Please design the cross member that joins the two rails at each end of a welding manipulator's track and holds their gauge. Datum is its middle.

- Rails: centres at ±550 mm, foot 125 mm wide. They end 30 mm past the member's centre line.
- Rail clips: M10 screws 75 mm each side of each rail centre. They reach 11 mm below the rail foot.
- Floor: concrete. Four M12 anchors per rail, 85 mm each side of its centre and 45 mm each side of the member's centre line.
- It must level over 20 mm of uneven floor before it is grouted.

One wheel presses down with up to 21 kN; hold-downs pull each rail up with 2.4 kN. The track may be 1.6 m wide. Indoors, with flux dust. We need 60 a year.

Once grouted, the member is pressed more than bent: the rail covers 95 mm of its width, and 21 kN over 125 x 95 mm is 1.8 MPa on the grout. A flat bar of mild steel is enough, 1,400 x 130 x 12 mm, laser cut with all its holes in one setting, then tapped.

The clip screws set the thickness. They reach 11 mm down, so 12 mm gives them a full thread and keeps their ends off the grout. The clip holes are tapped M10.

The anchor holes are 13.5 mm, with 13 mm of steel left to the edge at 130 mm width. For levelling, an M12 thread sits at each end, 670 mm from the middle. It lies outside the anchors, where a spanner reaches a jacking screw with the rail in place. Corners are rounded by 5 mm.

The model, in build123d:

```python
"""Tie. The origin is the middle of its underside."""

from build123d import *

CLEAR = {3: 3.2, 4: 4.5, 5: 5.5, 6: 6.6, 8: 9, 10: 11, 12: 13.5, 16: 17.5}


def corners(a, b, at=(0, 0)):
    return [(at[0] + i * a / 2, at[1] + j * b / 2) for i in (-1, 1) for j in (-1, 1)]


def pair(a, at=(0, 0)):
    return [(at[0] + i * a / 2, at[1]) for i in (-1, 1)]


GAUGE = 1100
TIE_L = 1400
TIE_W = 130
TIE_T = 12
JACK_SPAN = 1340
ANCHORS = (170, 90)  # the site's floor anchors M12 stand on both sides of each rail; the tie is grouted once level
RAIL_BOLT_SPAN = 150
CUT = Mode.SUBTRACT


def span(size):
    """A size is a width about zero, or a pair (from, to)."""
    return sorted(size) if isinstance(size, tuple) else (-size / 2, size / 2)


def rectangle(x, y, r=0, mode=Mode.ADD):
    (x0, x1), (y0, y1) = span(x), span(y)
    with Locations(((x0 + x1) / 2, (y0 + y1) / 2)):
        RectangleRounded(x1 - x0, y1 - y0, r, mode=mode) if r else Rectangle(x1 - x0, y1 - y0, mode=mode)


def holes(points, d, mode=CUT):
    with Locations(*points):
        Circle(d / 2, mode=mode)


def rail_seat(side):
    """The holes round one rail, for anchors, clips and the levelling screw."""
    rail = (side * GAUGE / 2, 0)
    holes(corners(*ANCHORS, rail), CLEAR[12])
    holes(pair(RAIL_BOLT_SPAN, rail), 10)
    holes([(side * JACK_SPAN / 2, 0)], 12)


with BuildPart() as part:
    with BuildSketch():
        rectangle(TIE_L, TIE_W, 5)
        for side in (-1, 1):
            rail_seat(side)
    extrude(amount=TIE_T)

result = part.part
```
